- Insulates the coils from the steel in one slot of a 200 V motor core; 60,000 a year.
- The slot lies between two teeth 30° apart, each 6.6 wide. Measured from the motor's axis along each tooth's centre line, the tooth shoes end at 25.3 and the slot's floor lies at 40. The mouth between the shoes is 3.4 wide.
- The core is 68 long. A moulded ring, 2.8 thick and slotted like the core, lies on each end.
- Wire to steel: 3 of surface path at the ends.
- A winding needle runs down the middle of the slot and needs 2.4 clear.
- It must take as little of the copper's room as it can, stay put during winding, and stand class F heat before and after the slot is filled with resin.

One unbroken strip lines the whole slot, so there is no seam for a wire to find. It is 0.2 polyester film between fleeces, class F, cut on a steel-rule die and folded hot over a form. The resin can soak into the fleece.

It is 73.6 long, so it reaches through both end rings. The 2.8 that stands out, plus the film's own 0.2 edge, makes the 3 of path from wire to core.

The section follows both tooth sides and the floor, then folds in behind each shoe. These lips hold it in the slot while the needle works. Each lip reaches 0.5 past the tip of its shoe, which covers the steel corner and leaves exactly the 2.4 lane. The folds have an inner radius of 0.3.

The part in CadQuery (millimetres):

```python
"""Slot liner. One length of film lines a whole slot, and folds in behind both shoes."""

from math import cos, radians, sin, tan
import cadquery as cq

SHEETS = 136
SHEET_T = 0.5
STACK_L = SHEETS * SHEET_T
TEETH = 12
TOOTH_W = 6.6
SHOE_AT = 25.3
YOKE_AT = 40
TOOTH_ANGLE = 180 / TEETH
LINER_T, LINER_R, LINER_OUT, NEEDLE_LANE = 0.2, 0.3, 2.8, 2.4  # the liner stands out of both ends: 3 of creepage to the core


def turned(point, angle):
    (x, y), a = point, radians(angle)
    return x * cos(a) - y * sin(a), x * sin(a) + y * cos(a)


def both_sides(side, apex):
    """The corners of a slot from those on the side of the tooth on X; its floor comes to a point where the flats at apex meet."""
    other = [turned((x, -y), 2 * TOOTH_ANGLE) for x, y in side[::-1]]
    return [*side, (apex, apex * tan(radians(TOOTH_ANGLE))), *other]


def wedge(x, lane):
    """Half the width that one tooth may fill at x, if a lane stays free in the middle of each slot."""
    return x * tan(radians(TOOTH_ANGLE)) - lane / 2 / cos(radians(TOOTH_ANGLE))


WIND_IN, WIND_OUT, WIND_W = SHOE_AT + LINER_T, YOKE_AT - LINER_T, TOOTH_W / 2 + LINER_T
LINER_L, LINER_LIP = STACK_L + 2 * LINER_OUT, wedge(SHOE_AT, NEEDLE_LANE)
LINER_BACK = both_sides([(SHOE_AT, LINER_LIP), (SHOE_AT, TOOTH_W / 2), (YOKE_AT, TOOTH_W / 2)], YOKE_AT)
LINER_FACE = both_sides([(WIND_IN, LINER_LIP), (WIND_IN, WIND_W), (WIND_OUT, WIND_W)], WIND_OUT)

section = cq.Sketch().polygon([*LINER_BACK, *LINER_FACE[::-1], LINER_BACK[0]])
for folds, radius in ((LINER_FACE[1:-1], LINER_R), (LINER_BACK[1:-1], LINER_R + LINER_T)):
    for fold in folds:
        section = section.reset().vertices(cq.selectors.NearestToPointSelector((*fold, 0))).fillet(radius)

liner = cq.Workplane("XY").workplane(offset=-LINER_L / 2).placeSketch(section.reset()).extrude(LINER_L)

result = liner
```
